- One of two halves that cover the screwed joint at the foot of a robot's upper arm and lead the eye from housing to tube.
- Datum: the housing's end face, z = 0, on the tube's axis.
- The housing ends round, 120 mm in diameter.
- The tube is 95 mm in diameter and starts at z = 0. Flush screw heads and dowels lie round it at z = 14 and must be hidden.
- An M3 thread in the tube at z = 22, in the middle of this half, holds it.
- The other half sits opposite.
- A hose holder on the tube starts at z = 102.
- No load but knocks; paint to match the arm. 120 a year.

At 120 pieces a year a mould doesn't pay, and the form tapers inside and out, so the shell is sintered from PA12, then filled and painted.

Outside, it starts at the housing's 120 mm, tapers to 107.5 mm at z = 27 and runs out close to the tube at z = 30. Inside, it is hollow up to z = 16, with a wall of 2.5 to about 3.8 mm. From z = 16 to 30 it is solid down to the tube and sits on it like a saddle.

The M3 countersunk screw goes through this saddle. Its head lies at 51 mm radius in a 7 mm pocket, about 4 mm under the skin, with 3.5 mm of nylon from its face to the tube. The shell stops 0.3 mm short of the housing and 0.2 mm short of the middle plane, so paint and print tolerance don't hold the halves apart.

The model, in CadQuery:

```python
"""Lower trim shell. Two of these hide the ring of screws at an end of the tube."""

import cadquery as cq

CLEARANCE = {3: 3.4, 4: 4.5, 5: 5.5, 6: 6.6, 8: 9.0, 10: 11.0}  # ISO 273 medium
SUNK_HEAD = 2.24  # ISO 10642, head over thread
TUBE_R = 47.5
TRIM_L = 30
TRIM_SCREW_R = 51
TRIM_SCREW_Z = 22

r, seat = 60, TRIM_SCREW_Z - 6
brow = (r + TUBE_R) / 2

screw_seat = cq.Workplane("YZ", origin=(TRIM_SCREW_R, 0, TRIM_SCREW_Z))
half = cq.Workplane("XY", origin=(0.2, 0, 0)).box(2 * r, 4 * r, 2 * TRIM_L, centered=(False, True, False))

shell = (
    cq.Workplane("XZ")
    .polyline([(r - 2.5, 0.3), (r, 0.3), (brow, TRIM_L - 3), (TUBE_R + 1.8, TRIM_L), (TUBE_R, TRIM_L), (TUBE_R, seat), (brow - 1.2, seat)])
    .close()
    .revolve(360, (0, 0, 0), (0, 1, 0))
    .intersect(half)
    .copyWorkplane(screw_seat)
    .cskHole(CLEARANCE[3], SUNK_HEAD * 3, 90)
    .cut(screw_seat.circle(7 / 2).extrude(r - TRIM_SCREW_R))
)

result = shell
```
